The user swings a loaded crane round by pushing on this lever. It pivots in a level cross sleeve behind the mast, 70 mm long with a 26 mm bore, whose axis is 51 mm behind the slewing axis. The sleeve reaches 35 mm to the left and right of the slewing axis. An R-clip of 4 mm wire, made for 20 to 25 mm pins, keeps it in at the sleeve's right end.

On the left it must swing from hanging down to at least level, where it is pushed. When hanging, it should rest against the rim of a flange and not rattle on the road. The flange is 180 mm across, centred on the slewing axis, and its rim lies 447 to 477 mm below the sleeve.

Turning takes about 80 N·m with common loads and 200 N·m with the heaviest. The push should stay under 160 N and 400 N. Outdoor use; 1,000 a year.

A single bent tube makes pivot and lever in one. The sleeve and clip both point to 25 mm outside diameter. I choose S355 with a 4 mm wall, galvanized.

The leg is 510 mm long past the bend. Held level, it puts the hand about 0.56 m from the slewing axis, so the push is 143 N for 80 N·m and 357 N for 200 N·m. That heavier push bends the tube to about 150 MPa.

The bend has a 50 mm centreline radius, two diameters, so the tube bends without collapsing. It turns 93.5 degrees, not 90. A square bend would hang about 10 mm clear of the flange and swing; the extra angle brings the leg in to rest on the rim. That alone does not stop the rattle: the rim holds the leg only 19 mm behind plumb, or 2.3 degrees, so braking or a jolt above 0.04 g lifts it off. For the road I therefore add a hooked strap of EPDM rubber round leg and mast, 300 mm below the sleeve. The way round is about 400 mm, and stretched to that length the strap must pull at least 20 N. That holds the leg in with 6 N·m, while a jolt of 1 g swings the 1.4 kg handle out with 3.2 N·m. The user unhooks the strap before swinging the lever up. The model still lacks this strap.

The short arm has a 4.5 mm hole for the clip, 8 mm from its end. It stands 5 mm outside the sleeve.

CAD program (FreeCAD, mm):

```python
"""Slewing handle, hanging. The origin is the clip's hole, on the sleeve's axis and 40 mm right of the slewing axis; x points right, z up."""

import math

import FreeCAD as App
import Part
from FreeCAD import Vector

HANDLE_WALL = 4
HANDLE_D, HANDLE_R, HANDLE_BEND, HANDLE_CHAMFER = 25, 50, 93.5, 0.5
HANDLE_STUB, HANDLE_LEG, HANDLE_CLIP, HANDLE_HOLE = 99, 510, 8, 4.5


def bend(angle):
    """Point on the bend's centre line, angle degrees after its start."""
    a = math.radians(90 + angle)
    return Vector(
        HANDLE_CLIP - HANDLE_STUB + HANDLE_R * math.cos(a),
        0,
        -HANDLE_R + HANDLE_R * math.sin(a),
    )


def sweep(radius):
    """Solid rod of the given radius along the path."""
    circle = Part.Circle(start, Vector(1, 0, 0), radius).toShape()
    return path.makePipeShell([Part.Wire(circle)], True, False)


leg_angle = math.radians(180 + HANDLE_BEND)

start = Vector(HANDLE_CLIP, 0, 0)
leg = Vector(math.cos(leg_angle), 0, math.sin(leg_angle)) * HANDLE_LEG

path = Part.Wire([
    Part.LineSegment(start, bend(0)).toShape(),
    Part.Arc(bend(0), bend(HANDLE_BEND / 2), bend(HANDLE_BEND)).toShape(),
    Part.LineSegment(bend(HANDLE_BEND), bend(HANDLE_BEND) + leg).toShape(),
])

handle = sweep(HANDLE_D / 2).cut(sweep(HANDLE_D / 2 - HANDLE_WALL))

# outer edges of both ends
ends = [
    e
    for f in handle.Faces
    if isinstance(f.Surface, Part.Plane)
    for e in f.Edges
    if e.Length > math.pi * (HANDLE_D - HANDLE_WALL)
]
handle = handle.makeChamfer(HANDLE_CHAMFER, ends)

hole = Part.makeCylinder(HANDLE_HOLE / 2, 2 * HANDLE_D, Vector(0, 0, -HANDLE_D))

result = handle.cut(hole)
Part.show(result)
```
